A small float valve keeps the level in a basin of weak hypochlorous acid, and this part closes the top of its float and carries the rubber ball that shuts the inlet. The float's cup is polypropylene, 36 mm outside and 33 mm inside; measured from its rim, the centre of the 6 mm FKM ball (60 Shore A) must lie 3.5 mm up, so that it meets its conical seat after 4 mm of lift. At that point the roof of the surrounding cage, 38 mm in bore, is 5 mm above the rim. The ball presses on its seat with about 0.05 N, the joint to the cup must stay watertight, the ball must be replaceable, and 200 are made a year.

A float that fills with water stays just afloat, since polypropylene is a little lighter than water, but its lift falls to about 0.01 N. That is too little to press the ball shut, so the lid is polypropylene like the cup and is welded to it. At this number it is turned from rod, without a mould.

The disc is 36 mm across and 2 mm thick. A spigot of 32.9 mm reaches 2 mm into the cup and centres the lid for welding.

A 10 mm boss rises to 4 mm above the rim, which leaves 1 mm under the cage's roof with the valve shut. Its pocket is 5.6 mm wide and 3.5 mm deep. The soft 6 mm ball is squeezed in until its widest part lies 0.5 mm below the mouth, so friction holds it without glue and it can be pulled out. Its centre then lies at the required 3.5 mm. Below the pocket 2.5 mm of solid plastic remains, and the float stays closed.

CAD program (CadQuery, mm):

```python
"""Float lid."""

import cadquery as cq

FLOAT_D = 36
FLOAT_WALL = 1.5
FLOAT_LID_T = 2
BALL_POCKET_D = 5.6
BALL_POCKET_DEEP = 3.5
BALL_BOSS_D = 10
BALL_BOSS_H = 2

lid = cq.Workplane("XY").circle(FLOAT_D / 2).extrude(FLOAT_LID_T)
lid = lid.union(
    cq.Workplane("XY")
    .circle(FLOAT_D / 2 - FLOAT_WALL - 0.05)
    .extrude(-FLOAT_LID_T)
)
lid = lid.union(
    cq.Workplane("XY")
    .circle(BALL_BOSS_D / 2)
    .extrude(FLOAT_LID_T + BALL_BOSS_H)
)
lid = lid.faces(">Z").workplane().hole(BALL_POCKET_D, BALL_POCKET_DEEP)

result = lid
```
